- Job: carry rotation from a magnet rotor to an arm inside a vacuum chamber. Positions are from the shaft's rear end.
- Rear bearing: bore 4, from 0 to 2.5. Front bearing: bore 6, from 69 to 72.5, held by a spiral ring 0.45 thick, bore 5.7. Both are 440C.
- Magnet hub: bore 5, from 4 to 30.7, driving through a 2 mm cross pin at 28.
- Cup over the magnets: 316L, Ø11.6, bore 10.96, open rim at 32.5, 5 mm hole in its floor at 3.1. It must close gas-tight on the shaft.
- Housing bore 12. Flange face at 75, with at least 30 mm of shaft wanted beyond it.
- Arms: 6 mm bore with a set screw, some with an M3 screw 5 mm into the end.
- Loads: 0.57 Nm, 50 N along the axis, a 300 g arm.
- 5e-9 mbar, 200 °C bake.
- Quantity: 300 a year.

The shaft is one turned piece of 316L, the same steel as the cup, so the two can be laser welded and grow together in a bake. A 1.5 mm long spigot, Ø10.94, centres the cup, and a rim of the cup's own Ø11.6 meets it edge to edge for the seam.

The 4.98 spindle is weakest at the pin hole. There 0.57 Nm gives about 36 MPa, so it can stay slim and leave room for magnets. Between the rotor and the front bearing the shaft is Ø10, with a Ø7.5 shoulder.

Both bearing seats are ground in one holding, 0.01 under the bores, because the shaft outgrows the 440C rings when hot. The tip stands 36.5 beyond the flange face. It has a 10 mm flat for the set screw and an M3 thread 5.5 deep. A cross hole from flat to thread vents the trapped air, and the thread ends before a screw can cover it.

The part in CadQuery (millimetres):

```python
"""Shaft, tip up. Its rear end, the brief's zero, is at z = 5, so each z here is the brief's position plus 5."""

from math import radians, tan
import cadquery as cq

EDGE = 0.3
DRILL_POINT = 140
M3 = 3
M3_CORE = 2.5
SLIP = 0.02  # sliding fits
SNUG = 0.01
FACE_Z = 80
SEAM = 0.1
FRONT_BEARING, FRONT_Z = (6, 13, 3.5, 2, 12), 74
REAR_BEARING, REAR_Z = (4, 9, 2.5, 1.3, 9), 5  # 618/4
RING_GROOVE_W = 0.5
SHAFT_RING = (5.7, 6.7)
RING_Z = FRONT_Z + FRONT_BEARING[2]
CAN_BORE = 12
RUN_GAP = 0.2
CENTRE_D = 1.8
CROWN_R = 5.45
STAND_OUT, FLAT_L, FLAT_R, VENT_D, VENT_DOWN = 36.5, 10, 2.5, 1.5, 5
SHAFT_D, TIP_Z = FRONT_BEARING[0] - SLIP, FACE_Z + STAND_OUT
SHAFT_SEAT_D, JOURNAL_D = FRONT_BEARING[0] - SNUG, REAR_BEARING[0] - SNUG
SHANK_D, SHANK_Z, ABUT_D, ABUT_Z = 10, 38.5, 7.5, 72
END_TAP, END_DRILL = 5.5, 8  # no screw gets past the vent
HUB_BORE = 5
PIN_D = 2
PIN_Z = 33
SPINDLE_D, SPINDLE_Z, PLUG_Z = HUB_BORE - SLIP, REAR_Z + REAR_BEARING[2], 36
SLEEVE_D = CAN_BORE - 2 * RUN_GAP
SLEEVE_BORE = 2 * CROWN_R + 3 * SLIP
SLEEVE_TOP = 37.5
PLUG_D = SLEEVE_BORE - SLIP


def point_length(d, angle=DRILL_POINT):
    return d / 2 / tan(radians(angle / 2))


def turned(*corners):
    """Half section through (diameter, z) corners, revolved about Z."""
    return (
        cq.Workplane("XZ")
        .polyline([(d / 2, z) for d, z in corners])
        .close()
        .revolve(360, (0, 0, 0), (0, 1, 0))
    )


def stepped(start, *steps, point=0):
    """Turned piece of (diameter, to z) steps; point is the cone that a drill leaves."""
    corners = [(0, start)]
    for d, z in steps:
        corners += [(d, corners[-1][1]), (d, z)]
    return turned(*corners, (0, corners[-1][1] + point))


def centre_hole(z):
    return turned((0, z), (CENTRE_D, z), (0, z + point_length(CENTRE_D, 60)))


def rims(piece, *circles):
    """The round edges at these (diameter, z)."""
    return piece.edges("%CIRCLE").filter(
        lambda e: any(abs(2 * e.radius() - d) < 1e-3 and abs(e.Center().z - z) < 1e-3 for d, z in circles)
    )


shaft = stepped(REAR_Z, (JOURNAL_D, SPINDLE_Z), (SPINDLE_D, PLUG_Z), (PLUG_D, SLEEVE_TOP), (SLEEVE_D, SHANK_Z), (SHANK_D, ABUT_Z),
                (ABUT_D, FRONT_Z), (SHAFT_SEAT_D, RING_Z), (SHAFT_RING[0], RING_Z + RING_GROOVE_W), (SHAFT_D, TIP_Z))
shaft = rims(shaft, (JOURNAL_D, REAR_Z), (PLUG_D, PLUG_Z), (SHANK_D, ABUT_Z)).chamfer(EDGE)
shaft = rims(shaft, (SHAFT_D, TIP_Z), (SPINDLE_D, SPINDLE_Z)).chamfer(SEAM)
shaft = shaft.cut(centre_hole(REAR_Z))
shaft = shaft.cut(stepped(TIP_Z, (M3, TIP_Z - END_TAP), (M3_CORE, TIP_Z - END_DRILL), point=-point_length(M3_CORE)))

flat = (
    cq.Workplane("XZ")
    .workplane(offset=FLAT_R)
    .center(0, TIP_Z - FLAT_L / 2)
    .rect(SHAFT_D, FLAT_L)
    .extrude(SHAFT_D)
)
vent = cq.Workplane("XZ").center(0, TIP_Z - VENT_DOWN).circle(VENT_D / 2).extrude(SHAFT_D)
pin_hole = cq.Workplane("XZ").center(0, PIN_Z).circle(PIN_D / 2).extrude(SPINDLE_D, both=True)

result = shaft.cut(flat).cut(vent).cut(pin_hole)
```
